Under the arm of a rover hangs the motor that turns it. Design the plate that carries this motor and the arm's angle encoder. Datum: the arm's turning axis, x forward; height 0 is the underside of two 25 mm square rails at y = ±54.

- M5 bolts come down through the rails at x = −55 and 32.
- Two 4 mm dowels from the bearing plate above the rails, at x = −10, y = ±54, reach 7 mm below them.
- Motor: axis at x = −52.5, facing up, boss 18 mm, four M5 threads on a 40 mm square. Its 35 mm shaft must fill a bearing whose top is at +29.5.
- A 12 mm stub with the encoder's magnet turns on the datum axis and ends at −4.5. The encoder's cap has two screws at y = ±18.

The motor gives up to 16 N m, which is 1.1 kN at its pinion. Two a year.

The shaft decides the thickness. It is 35 mm long and has to reach 29.5 mm above the rails' underside, so the plate may be 5.5 mm at most. I take 5 mm 6061-T6. The motor's reaction lies in the plane of the plate, where 5 mm is stiff.

The rails are sawn tube and cannot set a gear's centre distance. The two dowels do that. Their holes are drilled from the bearing plate, clamped on, and then opened to 4.05 mm, so the plate slips on from below. The M5 bolts have clearance and only clamp.

The outline is laser-cut, 122.5 × 126 mm, just round the bolts and the motor's rear screws. A 14.1 mm hole lets the magnet's stub reach the encoder, and an 18.1 mm hole takes the motor's boss. Three windows remove metal between the screw holes. The motor's screws are countersunk from above, and the encoder's M3 threads are cut in the plate.

The model, in FreeCAD:

```python
"""Motor plate. Two dowels from the bearing plate set it, with its motor and encoder, to the arm's turning axis.
Here z = 0 is the plate's underside, 5 mm below the brief's height 0."""

import math
import FreeCAD as App
import Part
from FreeCAD import Vector

SLIP = 0.04  # added to the dowels' holes for a slip fit
DOWEL = 4.01
CLEAR = {3: 3.4, 4: 4.5, 5: 5.5, 6: 6.6, 8: 9}  # clearance holes of metric screws
PLATE = 5  # the plate's thickness
RAIL_Y = 54
BASE_X = 200
ARM_BOLTS_X = (145, 232)
ARM_DOWELS_X = 190
BASE_MODULE = 1.5
BASE_TEETH = (20, 50)
BASE_CENTRES = BASE_MODULE * sum(BASE_TEETH) / 2
ENCODER_SCREWS = 36
BASE_MOTOR = (82, 58, 38, 27, 38, 62, 18, 40, 5)
Z = Vector(0, 0, 1)


def polar(radius, angle, about=(0, 0)):
    return Vector(about[0] + radius * math.cos(math.radians(angle)), about[1] + radius * math.sin(math.radians(angle)), 0)


def corners(length, width, about=(0, 0)):
    return [(about[0] + i * length / 2, about[1] + j * width / 2) for i in (-1, 1) for j in (-1, 1)]


def heading(a, b):
    return math.degrees(math.atan2(b[1] - a[1], b[0] - a[0]))


def window(radius, *points):
    """A rounded opening; the points are the centres of its corners."""
    area = sum(a[0] * b[1] - b[0] * a[1] for a, b in zip(points, [*points[1:], points[0]]))
    if area < 0:
        points = points[::-1]
    pairs = list(zip(points, [*points[1:], points[0]]))
    normals = [heading(a, b) - 90 for a, b in pairs]
    edges = []
    for k, (a, b) in enumerate(pairs):
        sweep = (normals[k] - normals[k - 1]) % 360
        edges.append(Part.Arc(*(polar(radius, normals[k - 1] + sweep * f, a) for f in (0, 0.5, 1))).toShape())
        edges.append(Part.LineSegment(polar(radius, normals[k], a), polar(radius, normals[k], b)).toShape())
    return Part.Face(Part.Wire(edges))


def drill(diameter, depth, points):
    """Plain holes, into the work from the plate's top."""
    return [Part.makeCylinder(diameter / 2, depth, Vector(x, y, PLATE), -Z) for x, y in points]


def countersink(size, depth, points):
    """Holes for ISO 10642 screws."""
    heads = [Part.makeCone(1.12 * size, size / 2, 0.62 * size, Vector(x, y, PLATE), -Z) for x, y in points]
    return drill(CLEAR[size], depth, points) + heads


ARM_BOLTS = [(x - BASE_X, side * RAIL_Y) for x in ARM_BOLTS_X for side in (-1, 1)]
ARM_DOWELS = [(ARM_DOWELS_X - BASE_X, side * RAIL_Y) for side in (-1, 1)]
ENCODER_HOLES = [(-ENCODER_SCREWS / 2, 0), (ENCODER_SCREWS / 2, 0)]
BASE_MOTOR_HOLES = corners(BASE_MOTOR[7], BASE_MOTOR[7], (-BASE_CENTRES, 0))

rear, front = (x - BASE_X for x in ARM_BOLTS_X)
outline = window(9, (rear, -RAIL_Y), (front, -RAIL_Y), (front, RAIL_Y), (rear, RAIL_Y), BASE_MOTOR_HOLES[1], BASE_MOTOR_HOLES[0])
plate = outline.extrude(Z * PLATE)
for side in (-1, 1):
    opening = window(7, (-16, 34 * side), (26, 34 * side), (26, 38 * side), (-16, 38 * side))
    plate = plate.cut(opening.extrude(Z * PLATE))
plate = plate.cut(window(5, (21, -15), (29, -15), (29, 15), (21, 15)).extrude(Z * PLATE))

holes = drill(CLEAR[5], PLATE, ARM_BOLTS)
holes += drill(DOWEL + SLIP, PLATE, ARM_DOWELS)
holes += drill(14.1, PLATE, [(0, 0)])
holes += drill(BASE_MOTOR[6] + 0.1, PLATE, [(-BASE_CENTRES, 0)])
holes += countersink(5, PLATE, BASE_MOTOR_HOLES)
holes += drill(3, PLATE, [(y, x) for x, y in ENCODER_HOLES])
for hole in holes:
    plate = plate.cut(hole)

result = plate.removeSplitter()
Part.show(result)
```
